Four glass cuvettes stand in a row in our photometer and are drawn through its beam. Please design the rack that holds them. Zero is the centre of the carriage's top, 47 x 80 mm; x runs along the beam, y along the row, z up.

The cells belong at y ±10.5 and ±31.5. The beam passes at z 18 and must meet each cuvette 15 mm above its bottom, through the liquid only. Cuvettes are 12.5 mm square outside, 10 mm inside and 45 mm tall, with at least 10 mm free to grip.

A leaf spring, 6 mm wide and 0.3 mm thick, presses each one forward. Its root lies at z 1.1 to 1.4, with a 2.1 mm hole 2.5 mm behind the cell's centre. Its blade rises to z 30.7 and reaches 9.9 mm behind that centre.

The carriage has M3 threads at (-18, -20) and (18, 20). Users take the rack off by hand to rinse away water and ethanol. Volume: 3,000 a year.

Cell spacing decides whether all four readings agree, so one moulding holds all four pockets. PBT with 30 % glass is stiff and stands up to ethanol, which can crack ABS.

The base plate is 3 mm thick, which puts the pocket floors at z 3 and the beam 15 mm above them. Pockets are 12.65 mm square at the floor and open slightly upward for draft. They are 28 mm deep, so 45 - 28 = 17 mm of glass stands free. The last 1.2 mm flares at 30 degrees to lead the cuvette in.

Each side wall has a window 8 mm wide and 14 mm high. It is 1 mm narrower on each side than the liquid, so no light slips past the liquid through the glass beside it.

Behind each pocket is a slot for the leaf's blade. Its root lies in a 1.4 mm recess underneath, where a 2 mm stud is staked to a 3.4 mm head. The head stays inside the recess and the rack sits flat. Two 3.4 mm holes take thumb screws.

CAD program (CadQuery, mm):

```python
"""Rack. The carriage's top, z 0 in the brief, is at z 47 here; x and y are the brief's."""

from math import radians, tan
import cadquery as cq


def slope(angle):
    return tan(radians(angle))


M3_CLEAR = 3.4
BEAM_Z = 65
FOIL = 0.3
POCKET = 12.65
CELL_PITCH = 21
RACK_H = 28
CELLS = [CELL_PITCH * (i - 1.5) for i in range(4)]
STROKE, CELL_Z = 3 * CELL_PITCH, BEAM_Z - 15
CARRIAGE_W = 48
RACK_Z = CELL_Z - 3
RACK_SCREWS = [(-18, -20), (18, 20)]
LEAF_W = 6


def block(y, length, width, z0, z1, draft, radius):
    """A rounded block of this size at z0 that narrows by draft toward z1."""
    profile = cq.Sketch().rect(length, width).vertices().fillet(radius)
    return cq.Workplane("XY", origin=(0, y, z0)).placeSketch(profile).extrude(z1 - z0, taper=draft)


def flare(y, length, width, z0, z1, draft):
    """A block of this size at z0 that widens by draft toward z1."""
    more = abs(z1 - z0) * slope(draft)
    return (
        cq.Workplane("XY", origin=(0, y, z0))
        .rect(length, width)
        .workplane(offset=z1 - z0)
        .rect(length + 2 * more, width + 2 * more)
        .loft(ruled=True)
    )


TOWER_W, LEAF_BACK, BEAM_WINDOW = 17.5, 10.2, (8, 14)
LEAF_Z = RACK_Z + 1.1
STAKE_Y = 2.5
STAKE_D = 2
STAKE_HEAD = 3.4
STAKE_H = 0.9

top = CELL_Z + RACK_H
part = block(2.2, CARRIAGE_W - 2, STROKE + 23, RACK_Z, CELL_Z, 2, 2)
part = part.union(block(2.2, TOWER_W, STROKE + 22, CELL_Z, top, 0.55, 1))

for y in CELLS:
    part = (
        part
        .cut(flare(y, POCKET, POCKET, CELL_Z, top, 0.5))  # cuvette holder, beam 15 above its floor
        .cut(flare(y, POCKET, POCKET, top - 1.6, top, 30))
        .cut(flare(y + LEAF_BACK - 2.2, 10, 6, RACK_Z, top, 0.55))  # room for the leaf
        .cut(flare(y + 1.5, LEAF_W + 0.3, 10, LEAF_Z + FOIL, RACK_Z, 3))
    )

# studs, staked hot over the leaves
studs = [(0, y + STAKE_Y) for y in CELLS]
heads = (
    cq.Workplane("XY", origin=(0, 0, LEAF_Z - STAKE_H))
    .pushPoints(studs)
    .circle(STAKE_HEAD / 2)
    .extrude(STAKE_H)
)
shanks = (
    cq.Workplane("XY", origin=(0, 0, LEAF_Z))
    .pushPoints(studs)
    .circle(STAKE_D / 2)
    .extrude(FOIL)
)
part = part.union(shanks).union(heads)

windows = (
    cq.Workplane("XY")
    .pushPoints([(0, y, BEAM_Z) for y in CELLS])
    .box(2 * TOWER_W, *BEAM_WINDOW)
    .edges("|X")
    .fillet(3)
)
screws = (
    cq.Workplane("XY", origin=(0, 0, RACK_Z))
    .pushPoints(RACK_SCREWS)
    .circle(M3_CLEAR / 2)
    .extrude(CELL_Z - RACK_Z)
)

result = part.cut(windows).cut(screws)
```
